Between a robot arm's cast foot and its first turning joint we need a fixed ring that holds the joint's drive. Heights count from the foot's top face.

The foot has a 134 mm bore, eight clearance holes for M6 on a 154 circle, and a 6 mm dowel on the same circle. The drive bolts down onto a face at height 45 with eight M5 screws on a 132 circle, 45 long, and is clocked by a 5 mm dowel on that circle. Its gear is 142 across and 36 high above that face. Its motor, 101 across, hangs down through the ring into the foot. The turning housing above is 172 across and starts at height 82; a mark must show the joint's zero. Seen from above and counted anticlockwise, the foot's dowel stands at 270 degrees and its holes every 45 from 22.5; the M5 screws stand at 30 and 60 in each quarter, between the gear's own four; the drive's dowel is at 285, and the housing's own zero mark at 180.

Loads are 325 N m of tipping and, when the brake slips, 480 N m about the axis. It is visible, indoors. Quantity: 20 a year.

Everything here is round about one axis, and seat and pilot must run true to each other. So I turn it from thick 6061-T6 tube in two set-ups and drill and tap it on the mill. A casting would need a pattern and the same machining.

A 4 mm spigot, 133.9 across, centres it in the foot. The 118 mm bore passes the motor with 8.5 mm all round and leaves a 12 mm ledge for the drive. The seat is 142 across and 36 deep, so the rim ends level with the gear, 1 mm under the turning housing. The outside curves from 188 mm at the foot to 162 at the rim, which leaves a 10 mm wall round the gear.

Eight M6 threads, 16 deep, hold it down. At 9.2 kN each and 0.15 friction they resist 850 N m of twist, against 480. A 3 mm notch in the rim marks zero. Powder coat finishes the outside.

The part in FreeCAD (millimetres):

```python
"""Base neck. z = 0 is the foot's sole; the foot's top face, from which the brief counts, lies at z = 90."""

import math
import FreeCAD as App
import Part
from FreeCAD import Vector

PITCH = {2: 0.4, 3: 0.5, 4: 0.7, 5: 0.8, 6: 1, 8: 1.25, 12: 1.75}
TAP_DRILL = {3: 2.5, 4: 3.3, 5: 4.2, 6: 5, 8: 6.8, 12: 10.2}
PILOT_PLAY = 0.1
LEAD = 0.5  # lead-in chamfer
SHOULDER_Z = 275
SEAM = 1  # gap between two links


class G32:
    d = 142
    pcd = 132
    m = 5
    screws = (35, 45, 30)
    flange = 8
    hat = 3
    ring = 25
    bore = 118
    dowel = 5
    mouth = flange + hat + ring
    thread = screws[1] - mouth + 1


class SEAT_DOWEL:
    angle = 15
    depth = 7


QUARTER = -90  # turns the drive in its seat, and its dowel hole with it


class MARK:  # notches on both sides of a seam, which line up at the axis's zero
    w = 3
    deep = 1.5
    l = 4


class SHOULDER:
    a = (86, 103)
    gear_a = G32


FOOT_H = 90
FOOT_BORE = 134
NECK_PCD = 154
NECK_THREAD = 16
NECK_DOWEL = (0, -NECK_PCD / 2)
NECK = [(94, 90), (85, 130), (81, 171)]  # radius, z


def half_section(points):
    """Corners (r, z) of an outline, as points on the XZ plane."""
    return [Vector(r, 0, z) for r, z in points]


def spun(wire):
    return Part.Face(wire).revolve(Vector(0, 0, 0), Vector(0, 0, 1), 360)


def circle_of(d, count, start=0):
    return [(d / 2 * math.cos(math.radians(start + 360 * k / count)), d / 2 * math.sin(math.radians(start + 360 * k / count))) for k in range(count)]


def bores(points, d, z0, z1):
    """Round holes at points, between two heights."""
    return [Part.makeCylinder(d / 2, z1 - z0, Vector(x, y, z0)) for x, y in points]


def blind_threads(points, m, depth, plane):
    """Tapped holes down into a plane, each drilled four pitches deeper."""
    floor = -depth - 4 * PITCH[m]
    outline = half_section([(0, 0), (m / 2, 0), (m / 2, -depth), (TAP_DRILL[m] / 2, -depth), (TAP_DRILL[m] / 2, floor), (0, floor - 0.18 * TAP_DRILL[m])])
    hole = spun(Part.makePolygon(outline + outline[:1]))
    return [hole.transformed((plane * App.Placement(Vector(x, y, 0), App.Rotation())).toMatrix()) for x, y in points]


def gear_holes(g):
    """The gear's own four screws, and the eight that hold the drive in its link."""
    holes = circle_of(g.pcd, 12)
    return holes[::3], [hole for k, hole in enumerate(holes) if k % 3]


def drive_dowel(g, turn=0):
    return circle_of(g.pcd, 1, SEAT_DOWEL.angle + turn)


def seat_profile(g):
    return [(0, 0), (g.d / 2, 0), (g.d / 2, g.mouth - LEAD), (g.d / 2 + LEAD, g.mouth), (0, g.mouth)]


def zero_mark(g, z, r):
    """On the rim of radius r, toward -x."""
    mark = Part.makeBox(MARK.deep + 5, MARK.w, 2 * MARK.l + SEAM, Vector(-r - 5, -MARK.w / 2, z + g.mouth - MARK.l))
    upright = [e for e in mark.Edges if e.BoundBox.ZLength > 1]
    return mark.makeFillet(1.4, upright)


def machine_seat(solid, g, z, rim, turn=0):
    outline = half_section(seat_profile(g))
    pocket = spun(Part.makePolygon(outline + outline[:1])).translated(Vector(0, 0, z))
    solid = solid.cut(pocket)
    solid = solid.cut(blind_threads(gear_holes(g)[1], g.m, g.thread, App.Placement(Vector(0, 0, z), App.Rotation())))
    solid = solid.cut(bores(drive_dowel(g, turn), g.dowel, z - SEAT_DOWEL.depth, z))
    return solid.cut(zero_mark(g, z, rim))


seat = SHOULDER_Z - SHOULDER.a[1] - SEAM - SHOULDER.gear_a.mouth
top, pilot = NECK[-1][1], FOOT_BORE / 2 - PILOT_PLAY / 2

outside = Part.Arc(*half_section(NECK)).toShape()
inside = Part.makePolygon(half_section([
    NECK[-1], (G32.bore / 2, top), (G32.bore / 2, FOOT_H - 4), (pilot - LEAD, FOOT_H - 4),
    (pilot, FOOT_H - 4 + LEAD), (pilot, FOOT_H), NECK[0]]))
neck = spun(Part.Wire([outside] + inside.Edges))
neck = machine_seat(neck, G32, seat, NECK[-1][0], QUARTER)
neck = neck.cut(bores([NECK_DOWEL], 6.05, FOOT_H, FOOT_H + 8))
underside = App.Placement(Vector(0, 0, FOOT_H), App.Rotation(Vector(1, 0, 0), 180))
neck = neck.cut(blind_threads(circle_of(NECK_PCD, 8, 22.5), 6, NECK_THREAD, underside))

result = neck
Part.show(result)
```
